Design the cap that closes the front of a 33 g quadcopter and aims its camera. It may run into a chair leg nose first.

The datum is the lens axis, which lies in the joint between the two body shells; y runs to the tail. Together the shells form a rim 1 mm thick, from y −18.6 to −17.6, that reaches 2.3 mm inward from the skin. The skin there is about 12.2 mm to each side, 10.8 up and 10.4 down. The shells close on each other vertically after the nose is in place.

The camera head has an 8 × 8 mm housing. In front of it is a 7 mm round shoulder that must seat at y −22.2, then a 5.5 mm barrel that reaches y −23.4. A flat cable leaves it toward the tail. Nothing may shade the lens.

We build 200,000 a year.

The shells close round the nose, so they can hold it without screws. Four ribs hook behind the rim, two up and two down, and two side ribs centre the cap. The cap hangs on the lower rim until the upper shell traps it.

It is moulded in ABS and pulled along the lens axis. Only the hooks lie across that pull, and two slides free them.

A square socket, 8.24 mm wide at its floor and slightly wider at its mouth, takes the camera housing from behind. The shoulder seats on the inside of the front wall, which sets the lens position. The socket is 0.12 mm loose on each side and open behind, so glue between housing and socket keeps the camera there. The barrel passes through a 5.8 mm opening.

Round it a 15 mm disc stands 0.3 mm proud, with its face at y −23.5. That is 0.1 mm ahead of the barrel, so a flat obstacle meets the disc first.

CAD program (build123d, mm):

```python
"""Nose cap."""

import math
from build123d import *

WALL = 1.0
DRAFT = 1.0
PLAY = 0.12  # on each side of mouldings that go into each other
BARREL = ((-20, 12.2, 10.8, 10.4, 2.4), (-2, 12.8, 12.5, 11.3, 2.7), (24, 13.6, 12.9, 11.3, 3.1))
SHELL_FRONT = -18.6
FLANGE = 2.3  # depth of the rim that holds the nose
NOSE_BACK, NOSE_CREASE, NOSE_FACE = SHELL_FRONT - 0.05, -21, -23.2
FACE_D = 17
DISC_D, DISC_H = 15, 0.3
BEZEL_D = 5.8
NOSE_RIB_X, NOSE_RIB_END = 3.3, -16.4
CAMERA_W = 8
CAMERA_Y = NOSE_FACE + WALL


def slope(degrees):
    return math.tan(math.radians(degrees))


def bow(half, height, fullness, start=0.0, draft=0.0):
    """Control points of half a section; fullness 2 is an ellipse, 3 is squarer."""
    k = (8 * 2 ** (-1 / fullness) - 4) / 3
    right = [(half, start), (half - abs(k * height) * slope(draft), k * height), (k * half, height)]
    return right + [(-x, z) for x, z in reversed(right)]


BOW_KNOTS = (0, 0, 0, 0, 0.5, 0.5, 1, 1, 1, 1)


def oval(y, half, height, depth, fullness):
    """A whole section across the quadcopter's body."""
    with BuildSketch(Plane.XZ.offset(-y)) as section:
        with BuildLine():
            BSpline(bow(half, height, fullness), BOW_KNOTS, 3)
            BSpline(bow(half, -depth, fullness)[::-1], BOW_KNOTS, 3)
        make_face()
    return section.sketch


def prism(plane, points, width):
    """A polygon on a plane, drawn out equally to both sides."""
    with BuildPart() as part:
        with BuildSketch(plane):
            with BuildLine():
                Polyline(*points, close=True)
            make_face()
        extrude(amount=width / 2, both=True)
    return part.part


def nose_section(y, inset):
    _, half, crown, belly, full = BARREL[0]
    return oval(y, half - inset, crown - inset, belly - inset, full)


def nose_rib(side):
    """Outline, in y and z, of a rib that hooks behind a shell's flange."""
    high = BARREL[0][2 if side > 0 else 3]
    rim, behind = high - FLANGE - 0.2, SHELL_FRONT + WALL + 0.05
    outline = [(CAMERA_Y - 0.3, CAMERA_W / 2 + 0.5), (CAMERA_Y - 0.3, 7.6), (NOSE_CREASE + 0.5, high - 0.8), (NOSE_BACK, high - 0.8), (NOSE_BACK, rim), (behind, rim), (behind + 2 * PLAY, rim + 0.7), (NOSE_RIB_END, rim + 0.5), (NOSE_RIB_END, rim - 1.4), (NOSE_BACK, CAMERA_W / 2 + 0.5)]
    return [(y, side * z) for y, z in outline]


def nose_fin(plane, outline):
    """A rib on a plane through the lens axis, thinner toward the tail."""
    root, tip = WALL / 2 + 0.14, WALL / 2 + 0.06
    with BuildPart() as part:
        add(prism(plane, outline, 2 * WALL))
        add(prism(Plane((0, 0, 0), plane.x_dir, -plane.y_dir), [(NOSE_FACE, -root), (NOSE_RIB_END + 0.5, -tip), (NOSE_RIB_END + 0.5, tip), (NOSE_FACE, root)], 30), mode=Mode.INTERSECT)
    return part.part


half, back = BARREL[0][1], NOSE_BACK
with BuildPart() as hollow:
    loft([nose_section(back + 1, WALL - 0.08), nose_section(NOSE_CREASE + 0.6, WALL + 0.05), oval(CAMERA_Y, *[FACE_D / 2 - 0.6] * 3, 2)], ruled=True)
with BuildPart() as nose:
    loft([nose_section(back, -0.05), nose_section(NOSE_CREASE, 0.05), oval(NOSE_FACE, *[FACE_D / 2] * 3, 2)], ruled=True)
    fillet([e for e in nose.edges() if abs(e.center().Y - NOSE_CREASE) < 0.01], 1.2)
    with BuildSketch(Plane.XZ.offset(-NOSE_FACE)):  # raised disc
        Circle(DISC_D / 2)
    extrude(amount=DISC_H, taper=20)
    add(hollow.part, mode=Mode.SUBTRACT)
    for y, lean in ((CAMERA_Y, 0), (back, 0.04)):  # socket for the camera head
        with BuildSketch(Plane.XZ.offset(-y)):
            Rectangle(*[CAMERA_W + 2 * (WALL + PLAY + 0.08 - lean)] * 2)
    loft()
    for y, lean in ((CAMERA_Y, 0), (back, 0.04)):
        with BuildSketch(Plane.XZ.offset(-y)):
            Rectangle(*[CAMERA_W + 2 * (PLAY + lean)] * 2)
    loft(mode=Mode.SUBTRACT)
    with GridLocations(2 * NOSE_RIB_X, 1, 2, 1):  # four ribs that hook behind the shells' flange
        add([nose_fin(Plane.YZ, nose_rib(side)) for side in (1, -1)])
    root, rim = CAMERA_Y - 0.3, half - FLANGE - 0.05
    outline = [(root, CAMERA_W / 2 + 0.5), (root, 8), (NOSE_CREASE + 0.5, half - 0.6), (back, half - 0.6), (back, rim), (SHELL_FRONT + WALL, rim - 0.1), (SHELL_FRONT + WALL, rim - 1.4), (back, CAMERA_W / 2 + 0.5)]
    add([nose_fin(Plane.YX, [(y, sx * x) for y, x in outline]) for sx in (1, -1)])  # two that centre it
    with BuildSketch(Plane.XZ.offset(DISC_H - NOSE_FACE)):  # opening for the lens barrel
        Circle(BEZEL_D / 2)
    extrude(amount=-2 * WALL, taper=DRAFT, mode=Mode.SUBTRACT)

result = nose.part
```
